We need the wheel that produces the outlet pressure in a chiller's immersed pump: at least 0.5 bar against a closed outlet, at 4,600 rpm, in water or glycol from −20 to 70 °C.

Measure along the shaft from the end face where this wheel's hub meets that of a second wheel. The chamber's web has a 15 mm hole for the hubs; its face is at 1 mm. The opposite wall is at 13 mm and has a 26 mm inlet hole. The chamber's side wall comes as close as 25.5 mm to the axis.

The shaft seat is 8 mm in diameter with a flat 3.2 mm from the axis, and reaches to 8.5 mm. A nut, 10 mm across flats, clamps the hub at 11 mm. Torque is at most 0.2 N m.

Seen from the inlet side, the wheel turns clockwise. Yearly need: 2,000.

Pressure sets the diameter. At 48 mm the rim moves at 11.6 m/s, and half of density times speed squared is 0.67 bar, which leaves room for losses above 0.5. It also clears the side wall by 1.5 mm.

The wheel is open: seven backward-curved vanes, 8 mm high, on a 2 mm disc. A closed wheel would need a second disc joined on; this one leaves a simple mould in one pull. The price is some leakage over the vanes, where 1 mm of clearance remains. The disc's back has the same gap.

The vanes start about 10 mm from the axis, inside the inlet hole's edge, so they catch the liquid as it enters.

The 13 mm hub has a D-shaped bore. The full 0.2 N m acts at about 1.6 mm on half of the flat, 2.4 x 8.5 mm, and gives some 6 MPa. PEEK bears that and the liquid.

The part in FreeCAD (millimetres):

```python
"""Pressure impeller."""

import FreeCAD as App
import Part
from FreeCAD import Vector
from math import cos, radians, sin, sqrt, tan

DRAFT = 1
PUMP_WALL = 2
PRESSURE_D = 48
VANES = 7
VANE_H = 8
HUB_D = 13
HUB_L = 11
DISC_Z = 2
SEAT_D = 8
SEAT_FLAT = 3.2


def cones(places, d, height, draft=DRAFT):
    """Round bosses or cores of diameter d at their places, growing with the draft along z."""
    return [Part.makeCone(d / 2, d / 2 + height * tan(radians(draft)), height, p) for p in places]


def arc(a, b, c):
    return Part.Arc(a, b, c).toShape()


d = PRESSURE_D
hand = -1


def vane_outline(z, w):
    """Round-ended slot of half width w along the curve of a vane, at height z."""
    radius = 16
    angle = radians(-35 * hand)
    start = Vector(10, 0, z)
    end = Vector((d / 2 - 1.2) * cos(angle), (d / 2 - 1.2) * sin(angle), z)
    chord = end - start
    # directions from the centre of the curve to its middle, start and end
    middle = Vector(-chord.y, chord.x, 0).normalize() * hand
    centre = (start + end) * 0.5 - middle * sqrt(radius**2 - (chord.Length / 2) ** 2)
    first = (start - centre).normalize()
    last = (end - centre).normalize()
    # caps point along the curve, away from its ends
    start_tip = start + Vector(0, 0, 1).cross(first) * (hand * w)
    end_tip = end - Vector(0, 0, 1).cross(last) * (hand * w)
    outer = [centre + v * (radius + w) for v in (first, middle, last)]
    inner = [centre + v * (radius - w) for v in (last, middle, first)]
    return Part.Wire([
        arc(*outer),
        arc(outer[2], end_tip, inner[0]),
        arc(*inner),
        arc(inner[2], start_tip, outer[0]),
    ])


def seat_outline(z, grow):
    """D-shaped shaft seat at height z, grown all round."""
    r = SEAT_D / 2 + 0.075 + grow
    x = SEAT_FLAT + 0.075 + grow
    y = sqrt(r**2 - x**2)
    a, b = Vector(x, y, z), Vector(x, -y, z)
    return Part.Wire([arc(a, Vector(-r, 0, z), b), Part.makeLine(b, a)])


vane_z = DISC_Z + PUMP_WALL
vane = Part.makeLoft([
    vane_outline(vane_z, 0.9),
    vane_outline(vane_z + VANE_H, 0.9 - VANE_H * tan(radians(DRAFT))),
], True, True)
vanes = [vane.rotated(Vector(0, 0, 0), Vector(0, 0, 1), i * 360 / VANES) for i in range(VANES)]

wheel = Part.makeCylinder(d / 2, PUMP_WALL, Vector(0, 0, DISC_Z))
hub = [Part.makeCylinder(HUB_D / 2, DISC_Z)]
hub += cones([Vector(0, 0, DISC_Z)], HUB_D, HUB_L - DISC_Z, -DRAFT)
wheel = wheel.multiFuse(hub + vanes).removeSplitter()

seat = Part.makeLoft([seat_outline(0, 0), seat_outline(HUB_L, HUB_L * tan(radians(0.6)))], True)
wheel = wheel.cut(seat)

result = wheel
Part.show(result)
```
